Hoses pass through a slot in a sheet-metal wall, turn, and run on alongside it. They need a support that keeps them apart and in order.

- Up to eight hoses, 4 to 6.35 mm in diameter, run parallel to the wall in one level row.
- They leave the wall square to it, at the row's height. The 6.35 hose must not bend tighter than 50 on its centre line.
- The support is held from the wall's far side by two M4 x 12 screws, 9 above and 9 below the row. The wall is 1.5 thick.
- A hand may lean on the free end with 20 N.
- Leaks of water, dilute ammonia or isopropanol may drip on it.
- Each machine has four, so 100 a year.

A bar that stands out from the wall, with one hole for each hose, keeps the order without clips. The first hole is 58.5 from the wall, so the largest hose has room for its 50 mm bend. Seven more follow at 10 mm pitch. Holes of 7.2 pass a 6.35 hose with 0.85 to spare and leave 2.8 between neighbours.

I cut it from 12 mm polypropylene plate, 138 x 30. It withstands the leaks and is softer on hoses than a sheet-metal edge. Two M4 threads, 12 deep, go into the end that meets the wall; the screws use 10.5 of them. Leaning with 20 N on the tip gives 20 × 138 = 2,760 N mm at the root. Even across the thin way, with 30 × 12² / 6 = 720 mm³, that is only about 4 MPa.

The part in build123d (millimetres):

```python
"""Line comb. Stands off a wall along x, with a hole for each line. As fitted, y is vertical and the lines run along z."""

import math
from build123d import *

UP = (0, 0, 1)
DOWN = (0, 0, -1)
RIGHT = (1, 0, 0)
PITCH = {3: 0.5, 4: 0.7, 5: 0.8, 6: 1, 8: 1.25, 10: 1.5, 12: 1.75, 16: 2}  # ISO 261, coarse
TAP_RUN_OUT = 2.5
DRILL_POINT = 140
COMB, COMB_HOLE, COMB_LANES, COMB_SCREWS, COMB_THREAD = (138, 30, 12), 7.2, [58.5 + 10 * k for k in range(8)], 18, 12


def at(point, way=UP):
    """A place whose z points along way; on a wall its y points up."""
    return Location(Plane(point, x_dir=RIGHT if way in (UP, DOWN) else Vector(UP).cross(Vector(way)), z_dir=way))


def both(size):
    return -size / 2, size / 2


def block(xs, ys, zs, mode=Mode.ADD):
    with Locations((min(xs), min(ys), min(zs))):
        Box(abs(xs[1] - xs[0]), abs(ys[1] - ys[0]), abs(zs[1] - zs[0]), align=Align.MIN, mode=mode)


def boss(diameter, spots, way, length, mode=Mode.ADD):
    with Locations(*[at(spot, way) for spot in spots]):
        Cylinder(diameter / 2, length, align=(Align.CENTER, Align.CENTER, Align.MIN), mode=mode)


def drill(diameter, spots, way, depth):
    boss(diameter, spots, way, depth, Mode.SUBTRACT)


def tap(size, spots, way, depth, pitch=None):
    """Blind threads, with the run-out and the point of the tapping drill."""
    pitch = pitch or PITCH[size]
    core, floor = (size - pitch) / 2, depth + TAP_RUN_OUT * pitch
    with BuildPart(mode=Mode.PRIVATE) as hole:
        turned((0, 0), (size / 2, 0), (size / 2, depth), (core, depth), (core, floor), (0, floor + core / math.tan(math.radians(DRILL_POINT / 2))))
    with Locations(*[at(spot, way) for spot in spots]):
        add(hole.part, mode=Mode.SUBTRACT)


def pierce(diameter, spots, reach=500):
    """Holes right through, along z."""
    drill(diameter, [(x, y, -reach) for x, y in spots], UP, 2 * reach)


def outline_of(points, plane=Plane.XY):
    """A polygon; a third number rounds that corner."""
    with BuildSketch(plane, mode=Mode.PRIVATE) as outline:
        Polygon(*[p[:2] for p in points], align=None)
        for x, y, radius in (p for p in points if len(p) == 3):
            fillet(outline.vertices().sort_by_distance((x, y, 0))[0], radius)
    return outline.sketch


def turned(*points, mode=Mode.ADD):
    """Revolves a half section of (radius, z) about z."""
    revolve(outline_of(points, Plane.XZ), Axis.Z, mode=mode)


length, height, thickness = COMB
with BuildPart() as comb:
    block((0, length), both(height), both(thickness))
    pierce(COMB_HOLE, [(x, 0) for x in COMB_LANES])
    tap(4, [(0, y, 0) for y in both(COMB_SCREWS)], RIGHT, COMB_THREAD)

result = comb.part
```
